The rear of an encoder needs closing against dust and light, with its cable's shield earthed through the case. From the mouth, which meets a 50 mm flange, it fits a 47.54 spigot 7 long with three radial M2 countersunk screws at 3.3, and clears a 45.2 board whose top is at 20.2. The cable leaves the end 15 off the axis through a grommet made for an 8 mm hole in a 1.5 wall; a cable clamp lies with its face at 27 and takes M2 screws 9 either side of the cable, on a line square to the radius, passing on 30 N. A label of 35 × 18 × 0.1 goes on the side, centred at 15.5 and 12° from the cable, the screws being at −58, 62 and 182° from the label. Up to 42 long and 55 across is free, and 50,000 a year are wanted.

A metal cup gives both the earth path and the seal, and the volume pays for a die, so it is die cast in A380. The outside is coated black; the inside stays bare for contact.

The mouth is bored to 47.6 for 7.5, giving 0.06 of play on the spigot. The side wall above it is about 1.4, with 1° of draft outside and 0.8° inside. The end wall is 1.5 to suit the grommet, and its rear edge is rounded. Overall length is 34.

Two drafted bosses, 5.5 tall, reach down to the clamp. Their M2 holes are drilled 5.7 deep and leave 0.8 under the point, so the end isn't pierced. A slide in the die forms a label recess 0.2 deep, which protects the label's edges. Where its ends cross the bored mouth the wall falls to about 0.83.

The part in build123d (millimetres):

```python
"""Cover. The mouth is at z = 3, so heights here are 3 more than from the mouth; z runs toward the cable's end."""

import math
from build123d import *

BODY_D = 50
FLANGE_T = 3
M2 = dict(d=2, pitch=0.4, thread=4.8, drill=5.7)
STOCK, DRAFT, CAST_R = 0.5, 2, 0.8  # of the casting
SCREW_L = 5
LENGTH, END_WALL, CORNER = 37, 1.5, 2.5
COVER_BORE, MOUTH_D, MOUTH_L, OUTER_DRAFT, INNER_DRAFT = 47.1, 47.6, 7.5, 1, 0.8
SCREW_Z, SCREW_AT, SINK_D, SINK_HOLE = 6.3, 80, 4.4, 2.6  # for ISO 7046 M2
RECESS = 0.2
RATING_W = 35
RATING_L = 18
RATING_Z = 18.5
RATING_AT = 138
RATING_MARGIN = 0.5
CABLE_R = 15
CABLE_AT = 150
GROMMET_HOLE = 8
GROMMET_LIP = 1.8
RING_T = 0.8
RING_L = 4.5
EAR_SPAN = 18
EAR_BOSS_D = 5
CRIMP_Z = LENGTH - END_WALL - GROMMET_LIP - RING_L
UP = (Align.CENTER, Align.CENTER, Align.MIN)


def lean(length, degrees=DRAFT):
    return length * math.tan(math.radians(degrees))


def cover_r(z):
    return BODY_D / 2 - lean(z - FLANGE_T, OUTER_DRAFT)


EARS = [(0, side * EAR_SPAN / 2) for side in (1, -1)]
INLET = Rot(Z=CABLE_AT - RATING_AT) * Pos(X=CABLE_R)  # the cable's axis in the cover


def tapped_hole(d, pitch, thread, drill):
    """A blind thread with its tap drill, from z = 0 downward."""
    core = (d - pitch) / 2
    with BuildPart() as hole:
        with BuildSketch(Plane.XZ):
            Polygon((0, 0), (0, -drill - lean(core, 31)), (core, -drill), (core, -thread), (d / 2, -thread), (d / 2, 0), align=None)
        revolve(axis=Axis.Z)
    return hole.part


def on_side(z):
    """Lays a cylinder of the cover's radius at height z against its drafted side, at +x."""
    return Pos(cover_r(z), 0, z) * Rot(Y=-OUTER_DRAFT) * Pos(-cover_r(z), 0, 0)


def skin(z, under, over):
    """The layer between two depths, counted outward from the cover's side."""
    with BuildPart() as layer, Locations(on_side(z)):
        Cylinder(cover_r(z) + over, LENGTH)
        Cylinder(cover_r(z) + under, LENGTH, mode=Mode.SUBTRACT)
    return layer.part


def chord(arc, z):
    return 2 * cover_r(z) * math.sin(arc / 2 / cover_r(z))


def recess_outline():
    with BuildSketch(Plane.YZ) as outline, Locations((0, RATING_Z)):
        Rectangle(chord(RATING_W + 2 * RATING_MARGIN, RATING_Z), RATING_L + 2 * RATING_MARGIN)
    return outline.sketch


def cover_casting():
    """The cover as it leaves the die, with its label recess toward +x."""
    rim, floor = FLANGE_T - 2 * STOCK, LENGTH - END_WALL
    with BuildPart() as recess:
        extrude(recess_outline(), amount=BODY_D)
        add(skin(RATING_Z, -RECESS, RECESS), mode=Mode.INTERSECT)
    with BuildPart() as casting:
        with BuildSketch(Plane.XZ) as section:
            Polygon((cover_r(rim), rim), (cover_r(LENGTH), LENGTH), (0, LENGTH), (0, floor),
                    *[(COVER_BORE / 2 - lean(z - FLANGE_T, INNER_DRAFT), z) for z in (floor, rim)], align=None)
            fillet(section.vertices().sort_by_distance((COVER_BORE / 2, floor))[0], CORNER - END_WALL)
            fillet(section.vertices().sort_by_distance((BODY_D / 2, LENGTH))[0], CORNER)
        revolve(axis=Axis.Z)
        add(recess.part, mode=Mode.SUBTRACT)
        with BuildSketch(Plane.XY.offset(floor)), Locations(INLET), Locations(*EARS):  # bosses for the crimp ring
            Circle(EAR_BOSS_D / 2)
        extrude(amount=CRIMP_Z + RING_T - floor, taper=1.5 * DRAFT)
        fillet(casting.edges(Select.LAST).group_by(Axis.Z)[-1], CAST_R)
        with Locations(INLET * Pos(Z=LENGTH)):
            Hole(GROMMET_HOLE / 2)
    return casting.part


with BuildPart() as cover:
    add(cover_casting())
    split(bisect_by=Plane.XY.offset(FLANGE_T))
    Cylinder(MOUTH_D / 2, FLANGE_T + MOUTH_L, align=UP, mode=Mode.SUBTRACT)
    with PolarLocations(cover_r(SCREW_Z), 3, SCREW_AT - RATING_AT), Locations(Location((0, 0, SCREW_Z), (0, 90, 0))):
        CounterSinkHole(SINK_HOLE / 2, SINK_D / 2, SCREW_L, 90)
    with Locations(INLET * Pos(Z=CRIMP_Z + RING_T)), Locations(*EARS):
        add(tapped_hole(**M2), rotation=(180, 0, 0), mode=Mode.SUBTRACT)

result = cover.part
```
